The right wheel module of a robot vacuum has a two-part housing, and this is the lower part, open below for the wheel. Measure x to the right of the robot's centre, y rearward of the axle, z from the floor. A hood with 1.8 mm walls stands on it at z 35. Its outline spans x 100.5 to 148 and y -75.5 to 39, cut back to x 142.6 ahead of y -41 and to x 129.5 behind y 23.5. Hood screws, ST2.2, come down at (135, -78.5), (121.5, 42) and (142, 26.5). The chassis opening is 0.5 mm larger all round, with lobes of 4.2 mm radius round the hood screws and a bay for the arm's motor, inboard to x 85 from y -69.6 to -44. It starts at z 22.5 and offers seats at z 28 for ST2.9 screws from below at (115.5, -80.6), (106, 44.2) and (134.7, 35.5). The wheel arm pivots at y -57, z 35 on journals of 28.2 mm in the inner wall and 6 mm in the outer, with up to 30 N fore and aft. Space ends at z 12.6 under the inner wall, but ahead of y -60 the bottom cover rises there over the side brush, to z 15.2 at y -71 and z 16.3 at y -75.5. It ends higher toward the robot's rim, and at z 22.5 behind y 39. 300,000 a year.

The arm's journals can't be threaded through closed holes, so the housing splits at the pivot's height. This half has open notches of 28.4 and 6.2 mm, and the arm is simply laid in before the hood closes them.

It is a frame of PC-ABS, moulded, with walls about 2 mm thick that follow the hood's outline 0.2 mm outside it. That leaves 0.3 mm to the chassis opening, which the frame fills against dust, all but the motor's bay: about 15 by 26 mm stays open there.

The large notch reaches down to z 20.8, below the frame's lower edge at 22.5. A plain wall would have nothing left under it, so a saddle runs on down to z 16.7 and leaves about 4 mm of material there.

Three lugs, 3 mm thick, take the chassis screws, so the whole module comes out from below. The hood's screws bite into three bosses, which are cored from underneath to avoid sink marks and long cooling.

The part in build123d (millimetres):

```python
"""Right wheel tub, mirrored from the left one. Here x runs to the robot's left, so the part lies at negative x."""

import math
from functools import cache
from build123d import *

DRAFT = 1
TALL_DRAFT = 0.6
WALL = 2
ROUND = WALL / 2
PLAY = 0.2  # running play of moulded faces
PILOT = 2.3
CLEAR = 3.2
SMALL_PILOT = 1.7
UNDER = 22.5
WHEEL_D = 70
AXLE_Z = WHEEL_D / 2
ARM = 57
JOURNAL_D = 28.2
STUB_D = 6
HOOD_OUTLINE = [(100.5, -75.5), (142.6, -75.5), (142.6, -41), (148, -37), (148, 23.5), (129.5, 23.5), (129.5, 39), (100.5, 39)]
HOOD_T, HOOD_LUGS = 1.8, [(135, -78.5, 90), (121.5, 42, 270), (142, 26.5, 270)]  # x, y, and the way to the wall
TUB_LUGS, TUB_LUG_Z = [(115.5, -80.6, 90), (106, 44.2, 270), (134.7, 35.5, 180)], (25, 28)  # screwed to the chassis from below
ADD = Mode.ADD
CUT = Mode.SUBTRACT
AXIS = [(0, 0)]


def sin(angle):
    return math.sin(math.radians(angle))


def cos(angle):
    return math.cos(math.radians(angle))


def tan(angle):
    return math.tan(math.radians(angle))


def polar(radius, angle, about=(0, 0)):
    return about[0] + radius * cos(angle), about[1] + radius * sin(angle)


def rect(x0, x1, y0, y1, corner=0):
    with BuildSketch() as outline:
        with Locations(((x0 + x1) / 2, (y0 + y1) / 2)):
            RectangleRounded(abs(x1 - x0), abs(y1 - y0), corner) if corner else Rectangle(abs(x1 - x0), abs(y1 - y0))
    return outline.sketch


def oval(length, width, at=(0, 0), angle=0):
    with BuildSketch() as outline:
        with Locations(at):
            SlotOverall(length, width, rotation=angle)
    return outline.sketch


def poly(points, corner=0):
    """A closed outline. A point with four numbers is reached by an arc through the first two."""
    edges = [Edge.make_three_point_arc(a[-2:], b[:2], b[2:]) if len(b) == 4 else Edge.make_line(a[-2:], b) for a, b in zip(points, [*points[1:], points[0]])]
    with BuildSketch() as outline:
        add(Face(Wire(edges)))
        if corner:
            fillet(outline.vertices(), corner)
    return outline.sketch


def grown(outline, amount):
    with BuildSketch() as larger:
        add(outline)
        offset(amount=amount, kind=Kind.INTERSECTION)
    return larger.sketch


def pad(outlines, start, end, draft=0, mode=ADD, on=Plane.XY):
    """Extrudes outlines from one height to another; with draft they narrow on the way."""
    solids = [Solid.extrude(face, (0, 0, end - start)) for outline in (outlines if isinstance(outlines, list) else [outlines]) for face in outline.faces()]
    if draft:
        solids = [solid.draft(solid.faces().sort_by(Axis.Z)[1:-1], Plane.XY if end > start else -Plane.XY, draft) for solid in solids]
    add([on.offset(start).location * solid for solid in solids], mode=mode)


def rods(places, diameter, start, end, draft=0, mode=ADD, on=Plane.XY):
    """Round bosses, pins or holes; with draft they narrow from start to end."""
    length, way = abs(end - start), on.z_dir * math.copysign(1, end - start)
    planes = [Plane(on.from_local_coords((x, y, start)), z_dir=way) for x, y in places]
    add([Solid.make_cone(diameter / 2, diameter / 2 - length * tan(draft), length, p) if draft else Solid.make_cylinder(diameter / 2, length, p) for p in planes], mode=mode)


def turned(profile, places=AXIS, mode=ADD):
    """Revolves a profile of (radius, height) about upright axes."""
    solid = Solid.revolve(Plane.XZ * poly(profile).face(), 360, Axis.Z)
    add([Pos(x, y) * solid for x, y in places], mode=mode)


def pilot_holes(places, mouth, floor, diameter=PILOT):
    """Holes with a lead-in, for thread-forming screws."""
    lead = mouth + math.copysign(0.4, floor - mouth)
    turned([(0, mouth), (diameter / 2 + 0.3, mouth), (diameter / 2, lead), (diameter / 2 - abs(floor - lead) * tan(TALL_DRAFT), floor), (0, floor)], places, CUT)


HOOD_SCREWS, TUB_SCREWS = [lug[:2] for lug in HOOD_LUGS], [lug[:2] for lug in TUB_LUGS]


def lugs(places, radius, side=1, reach=5):
    """Round-ended tongues from a wall out to screws."""
    return [oval(2 * radius + reach, 2 * radius, polar(reach / 2, turn, (side * x, y)), turn) for x, y, way in places for turn in [90 + side * (way - 90)]]


def hood_plan(more=0):
    """The outline of hood and tub with round corners, so far outside the hood's wall."""
    with BuildSketch() as outline:
        add(grown(poly(HOOD_OUTLINE), more) if more else poly(HOOD_OUTLINE))
        for k, corner in enumerate(HOOD_OUTLINE):
            come, go = Vector(corner) - Vector(HOOD_OUTLINE[k - 1]), Vector(HOOD_OUTLINE[(k + 1) % len(HOOD_OUTLINE)]) - Vector(corner)
            fillet(outline.vertices().sort_by_distance(corner)[0], ROUND + HOOD_T + more if come.cross(go).Z > 0 else ROUND - more)
    return outline.sketch


def pivot_notches(mode=CUT):
    rods([(-ARM, AXLE_Z)], JOURNAL_D + PLAY, HOOD_OUTLINE[0][0] - 2, HOOD_OUTLINE[0][0] + 4, mode=mode, on=Plane.YZ)
    rods([(-ARM, AXLE_Z)], STUB_D + PLAY, HOOD_OUTLINE[1][0] - 3, HOOD_OUTLINE[1][0] + 2, mode=mode, on=Plane.YZ)


def tub_opening(mode=CUT):
    pad(hood_plan(-HOOD_T), AXLE_Z, UNDER, TALL_DRAFT, mode)


@cache
def make_left_wheel_tub():
    inner, (low, high) = HOOD_OUTLINE[0][0], TUB_LUG_Z
    with BuildPart() as tub:
        pad([hood_plan(0.2), *lugs(HOOD_LUGS, 3.4)], low, UNDER)  # fills the opening in the chassis
        pad([hood_plan(0.2), *lugs(HOOD_LUGS, 2.7)], low, AXLE_Z, DRAFT)
        pad(lugs(TUB_LUGS, 4), low, high)
        tub_opening()
        pad(rect(inner, inner + HOOD_T, -ARM - 14, -ARM + 14), UNDER, AXLE_Z - JOURNAL_D / 2 - 4.2, DRAFT)  # saddle of the inner journal
        pivot_notches()
        pilot_holes(HOOD_SCREWS, AXLE_Z, AXLE_Z - 5.5, SMALL_PILOT)
        rods(HOOD_SCREWS, 2.8, UNDER, AXLE_Z - 6.8, DRAFT, CUT)
        rods(TUB_SCREWS, CLEAR, low, high, mode=CUT)
    return tub.part


with BuildPart() as tub:
    add(make_left_wheel_tub())
    mirror(about=Plane.YZ, mode=Mode.REPLACE)

result = tub.part
```
